A screw feeder is refilled through a hinged lid with a window, 400 a year, used indoors and opened 100 degrees. Taking x from the middle, y forward and z up from the hinge pin, the cover's opening is 178.6 mm wide, ends at y 408.3 with 2 mm corners, and has a supporting ledge at z 27 under its edges; the rear panel's notch goes down to z −0.5, and the hinge leaves bolt to an upright face at y 5.5 with M4 screws at x ±47.5 and ±72.5, z 12.5. The lid carries a handle on M4 screws at x ±52, y 363.5, and at y 140.5 a window frame whose 111 x 81 mm skirt passes through, on 2 mm tapping screws at x ±64, y 90.5 and 190.5; friction hinges of 2.4 N m in all must hold it at any angle.

Weight decides the material. The 3 mm aluminium sheet weighs 0.53 kg and pulls 0.53 x 9.81 x 0.203 = 1.1 N m at the hinges, which leaves the rest of their 2.4 N m for handle and window. The same sheet in steel would weigh 1.56 kg and pull 3.1 N m, so the lid would fall shut. 5052-H32 takes the 4.5 mm inside bend without cracking.

The lid is 177 mm wide and stops 0.8 mm short of the opening at the sides and front. Its 8 mm front corners clear the opening's tighter ones.

The rear edge folds down 29.5 mm, to 1 mm above the notch's lower edge. This flange closes the notch and gives the hinges an upright face. Its four 5.4 mm holes take pressed-in M4 nuts, so the hinge screws go in from behind.

The window's cut-out is 112 x 82 mm, 0.5 mm clear of the skirt all round. Laser cutting and one bend need no tooling.

The part in build123d (millimetres):

```python
"""Lid. Its top face is z = 0 and y runs to the rear; the hinge pin lies at y = 455.5, z = -30."""

from build123d import *

UP = (0, 0, 1)
RIGHT = (1, 0, 0)
BACK = (0, 1, 0)
SIDES = (-1, 1)
UNDER = (Align.CENTER, Align.CENTER, Align.MAX)
CLEAR = {2: 2.4, 3: 3.4, 4: 4.5, 5: 5.5}  # ISO 273 medium
CLINCH = {3: (4.2, 6.3, 1.5), 4: (5.4, 7.9, 2)}  # shank, body, height
LENGTH = 450
HEIGHT = 200
BASE_Z = 75
SHEET = 1.5  # thickness of the cover, not of the lid
TOP = BASE_Z + HEIGHT
ROOF = TOP - SHEET
LID_W = 177
LID_Y = 48
LID_T = 3
LID_R = 8
LID_TOP = ROOF + LID_T
LID_FLANGE, LID_BEND = 28, 4.5  # its depth below the cover's top, and its inside radius
HANDLE_Y = 92
HANDLE_SPAN = 104
WINDOW_Y = 315
PANE_W = 117
PANE_L = 87
PANE_LEDGE = 5
FRAME_WALL = 2
FRAME_BLEND = 0.5
LIGHT, LIGHT_R = (PANE_W - 2 * PANE_LEDGE, PANE_L - 2 * PANE_LEDGE), 2
FRAME_BOSSES = [(x * 64, y * 50) for x in SIDES for y in SIDES]
HINGE_X = 60
HINGE_HOLES = 25
HINGE_Z = TOP - LID_FLANGE - 0.5
HINGE_SCREW_X = [s * HINGE_X + t * HINGE_HOLES / 2 for s in SIDES for t in SIDES]


def at(point, way=UP, across=None):
    """A place whose z axis points along way."""
    return Plane(point, across or (BACK if way[0] else RIGHT), way).location


def drill(places, d, depth):
    """Holes into the faces that the places stand on."""
    with Locations(*places):
        Cylinder(d / 2, depth, align=UNDER, mode=Mode.SUBTRACT)


def folded(plane, middle, t=SHEET, bend=None):
    """The section of a sheet along its middle line; bend is the inside radius, where that is more than one thickness."""
    with BuildSketch(plane) as section:
        with BuildLine():
            FilletPolyline(*middle, radius=(bend or t) + t / 2)
        trace(line_width=t)
    return section.sketch


rear, z, room = LENGTH - LID_T / 2, -LID_T / 2, FRAME_WALL + FRAME_BLEND
with BuildPart() as lid:
    extrude(folded(Plane.YZ, [(LID_Y, z), (rear, z), (rear, TOP - LID_FLANGE - LID_TOP)], LID_T, LID_BEND), LID_W / 2, both=True)
    fillet(lid.edges().filter_by(Axis.Z).group_by(Axis.Y)[0], LID_R)
    with BuildSketch():
        with Locations((0, WINDOW_Y)):
            RectangleRounded(*(size + 2 * room for size in LIGHT), LIGHT_R + room)
    extrude(amount=-LID_T, mode=Mode.SUBTRACT)
    drill([(s * HANDLE_SPAN / 2, HANDLE_Y, 0) for s in SIDES], CLEAR[4], LID_T)
    drill([(x, WINDOW_Y + y, 0) for x, y in FRAME_BOSSES], 2.6, LID_T)
    drill([at((x, LENGTH, HINGE_Z + HINGE_HOLES / 2 - LID_TOP), BACK) for x in HINGE_SCREW_X], CLINCH[4][0], LID_T)

result = lid.part
```
